An outrunner motor for a drone has 28 magnets on the inside of its rotor. Design the ring that holds them and closes their magnetic circuit.

Datum: the face of the aluminium rotor top that the ring butts on, z down into the motor. That top is 60 mm across, with a skirt of 56.96 mm that stands 0.9 mm into the ring. The magnets form a circle of 56.94 mm outside, from z 1 to 9; each is 5.3 mm wide and sends about 0.88 T outward. The rim of the fixed pod lies at z 10.5, and the ring turns above it at up to 5,600 rpm with 0.7 N m. Keep at least 1 mm from it.

Every gram here is flown, four times an aircraft. The ring is open to rain. Yearly need: 2,000.

The wall follows from the magnets. Half of each magnet's flux turns into the ring to either side: 0.88 T x 2.65 mm / 1.5 mm = 1.55 T. Mild steel carries that well. A 1 mm wall would have to carry 2.3 T and would saturate, and a thicker one only adds weight.

So the ring is 57 mm inside and 60 mm outside, flush with the rotor top. The bore is one plain cylinder that takes both the skirt and the magnets, with a glue gap of 0.02 to 0.03 mm a side. Turned in one setting, it keeps the magnets in line with the rotor top, which matters for balance.

It is 9.3 mm long. It covers the magnets by 0.3 mm at the open end and stays 1.2 mm off the pod's rim. The lower outside edge has a small bevel.

S235 rusts, so the ring is painted 20 µm thick, with the glued faces masked. That leaves the bore bare between the magnets and in the last 0.3 mm at the open end. Once the magnets are glued in, these places are sealed with epoxy, which must stand no further inward than the magnets.

The part in build123d (millimetres):

```python
"""Flux ring. Here z points up: the face that butts on the rotor top, the brief's z = 0, lies at z = 21.5, and the open end at z = 12.2."""

from build123d import *

FLUX_OUTSIDE = [(59.6, 12.2), (60, 12.4), (60, 21.5)]
FLUX_BORE = 57
FLUX_INSIDE = [(FLUX_BORE, 12.2), (FLUX_BORE, 21.5)]


def outline(points, plane=Plane.XY, inset=0, corner=0):
    with BuildSketch(plane) as sketch:
        Polygon(*points, align=None)
        if inset:
            offset(amount=-inset, kind=Kind.INTERSECTION)
        if corner:
            fillet(sketch.vertices(), corner)
    return sketch.sketch


def section(outside, inside=None):
    """Half the section of a turned piece, to revolve about z."""
    inside = inside or [(0, outside[0][1]), (0, outside[-1][1])]
    return outline([(d / 2, z) for d, z in [*outside, *inside[::-1]]], Plane.XZ)


with BuildPart() as ring:
    revolve(section(FLUX_OUTSIDE, FLUX_INSIDE))

result = ring.part
```
